Two lugs, one above and one below the door beam, hold a steam steriliser's door on an upright 12 mm pin; steam at 3 bar pulls the hinge forward with 8.45 kN, half on each lug, and the lower one also bears the door's weight. Each stands on a stainless plate whose face lies 54 mm behind the pin's axis, and passes through an opening in the front sheet, 24 mm wide, centred on that axis, and 9 mm high. The lug also ends the door's swing at 119°: there a screw head of 8.5 mm diameter, coming from the right, must stop with its centre 20.1 mm in front of the pin's axis and 2.5 mm to its right, while a hand may push on with 60 N at 285 mm from the axis; 6,000 a year, wiped with 70% ethanol.

Pull from the door and the stop for its swing are both met by one flat shape, laser-cut from 8 mm stainless 304, which welds to the plate behind and bears ethanol. The same piece serves above and below.

The eye is 22 mm across with a 12 mm hole. Its weakest section is (22 − 12) × 8 = 80 mm², so 4,225 N gives 53 MPa. The shank keeps the full 22 mm back to the weld. The hole is cut small and reamed once both lugs are welded, so that the two line up for one pin.

A finger 10 mm wide reaches forward from the eye and meets the screw head 18 mm out. The hand's push becomes 60 × 285 / 18 = 950 N, or 475 N a lug. Where the finger leaves the eye this gives 475 × 8 / 133 = 29 MPa. The finger leans 20° to the left and reaches 11.5 mm sideways, so it still passes the 24 mm opening.

CAD program (CadQuery, mm):

```python
"""Hinge lug."""

import cadquery as cq

SHELL_Y = (6, 400)
HINGE = (-154, -48)
PLATE_T = 8
BEAM_HALF = 34
LUG_W = 22
BUSH_FLANGE = 1
LUG_SPAN = 2 * (BEAM_HALF + BUSH_FLANGE + PLATE_T)  # the door stands on the lower bush's flange, and has as much end play above
FINGER_ANGLE = -110
FINGER_L = 19
FINGER_W = 10
CLIP_ROOM = 0.6  # under the welded hinge lugs
HINGE_PIN = (12, LUG_SPAN + CLIP_ROOM, 8, 16, 1)

plate = cq.Workplane("XY").box(
    LUG_W, SHELL_Y[0] - HINGE[1], PLATE_T, centered=(True, False, False)
)

# the finger that the door's stop screw meets
finger = (
    cq.Workplane("XY")
    .center(FINGER_L / 2, 0)
    .slot2D(FINGER_L + FINGER_W, FINGER_W)
    .extrude(PLATE_T)
    .rotate((0, 0, 0), (0, 0, 1), FINGER_ANGLE)
)

pin_hole = cq.Workplane("XY").circle(HINGE_PIN[0] / 2).extrude(PLATE_T)

lug = (
    cq.Workplane("XY")
    .circle(LUG_W / 2)
    .extrude(PLATE_T)
    .union(plate)
    .union(finger)
    .cut(pin_hole)
)

result = lug
```
